Runs through the hollow middle of a robot joint, turning with its output. It carries the output's angle to a sensor at the back and shields the wires from the motor shaft. Distances run back from the gear's output face.

- Output ring: 8.2 mm hole for 2.5 mm, then a ledge, then 10 mm bore. The tube is drawn against the ledge over about 1 mm of shims. In front, a hole 16 mm wide and 4 mm deep is free.
- Ball bearing, 10 mm bore: from 53.7 to 57.7 mm.
- Motor shaft round it, up to 3,000 rpm: 11 mm bore, widening to 16 mm behind the bearing.
- Slip ring capsule, 12.5 × 26 mm, rear end at 89.2 mm, pressed home by a 2 mm O-ring.
- Encoder ring at the rear end, on an M15 × 0.5 thread.
- Six wires run forward from the capsule.
- 3,000 a year.

The tube is long, thin and round, and its bearing seat must run true with its ends. It is turned from thick 6061 tube in two chuckings, which saves drilling the full 92 mm.

The rear head is 15 mm across, for the encoder ring's thread. Bored to 12.54 mm for the capsule, it keeps a wall of 1.2 mm, or 0.9 mm under the thread. The bore goes 1.5 mm deeper than the capsule, so the O-ring is squeezed whatever the capsule's exact length.

Forward of the head the tube is 9.97 mm across, a sliding fit in the ball bearing and the output ring. That leaves 0.5 mm to the fast shaft, as does the head in its wider bore. The 5.5 mm hole carries the six wires.

An 8 mm tip passes the ledge and stands 3 mm out of the output face for a thin M8 × 0.75 nut. The shoulder behind it bears on the shims, which set the sensor's gap.

The part in FreeCAD (millimetres):

```python
"""Large centre tube. z runs forward along its axis; the gear's output face lies at z = 46.5, and the tube's rear end at z = -42.7."""

import FreeCAD as App
import Part
from FreeCAD import Vector

SEAT_PLAY = 0.02  # on the radius
PILOT = 2.5  # centres the gear, on the motor housing and in the output cup
FRONT_WALL = 9.5
BEARING_WIDTH = 4  # 6704
TUBE_BEARING_BORE_R, TUBE_BEARING_INNER_R = 5, 5.6  # 6700
BORE_R, TIP_R, LEDGE, TUBE_R, HEAD_R = 2.75, 4, 2.5, TUBE_BEARING_BORE_R - 0.015, 7.5
TUBE_NUT_T = 2
SLIP_RING_R, SLIP_RING_LENGTH = 6.25, 26
CUSHION_DEPTH = 1.5  # an O-ring presses the slip ring home, whatever its length
SHIM = 1  # under the centre tube's shoulder; packed from 0.3 to 1.7 until a gauge finds the output's encoder ring at READ_GAP within 0.05
STANDOFF = 14
READ_GAP = 3
TRACK_T = 1.8

# The large cartridge's gear and motor
nose, gear_body = 6.5, 34
stack, end_turns, wheel_gap = 10, 5, 3

# A cartridge's stack along its axis, worked out from its gear and motor.
gear_length = gear_body + 3.5 + PILOT
floor_z = nose + gear_length
wall_z = nose - FRONT_WALL
stack_z = wall_z - 1 - end_turns
wheel_z = stack_z - stack - wheel_gap
rear_bearing_z = wheel_z - 7.5
plate_z = rear_bearing_z - BEARING_WIDTH
board_z = plate_z - STANDOFF
ring_z = board_z + READ_GAP
slip_ring_z = ring_z + TRACK_T
pocket_z = slip_ring_z + SLIP_RING_LENGTH + CUSHION_DEPTH
tube_bearing_z = pocket_z + 4


def half_section(points):
    """The face to revolve about z, from (radius, z) corners."""
    corners = [Vector(r, 0, z) for r, z in points]
    return Part.Face(Part.makePolygon(corners + corners[:1]))


rear, pocket, front = slip_ring_z, pocket_z, floor_z + TUBE_NUT_T + 1
bore, shoulder = SLIP_RING_R + SEAT_PLAY, floor_z - LEDGE - SHIM

outside = [
    (HEAD_R - 0.3, rear),
    (HEAD_R, rear + 0.3),
    (HEAD_R, pocket + 2),
    (TUBE_BEARING_INNER_R, pocket + 2),
    (TUBE_BEARING_INNER_R, tube_bearing_z - 0.5),
    (TUBE_R, tube_bearing_z - 0.5),
    (TUBE_R, shoulder),
    (TIP_R, shoulder),
    (TIP_R, front - 0.4),
    (TIP_R - 0.4, front),
]
inside = [
    (bore + 0.3, rear),
    (bore, rear + 0.3),
    (bore, pocket),
    (BORE_R, pocket),
    (BORE_R, front),
]

tube = half_section(outside + inside[::-1]).revolve(Vector(0, 0, 0), Vector(0, 0, 1), 360)

result = tube
Part.show(result)
```
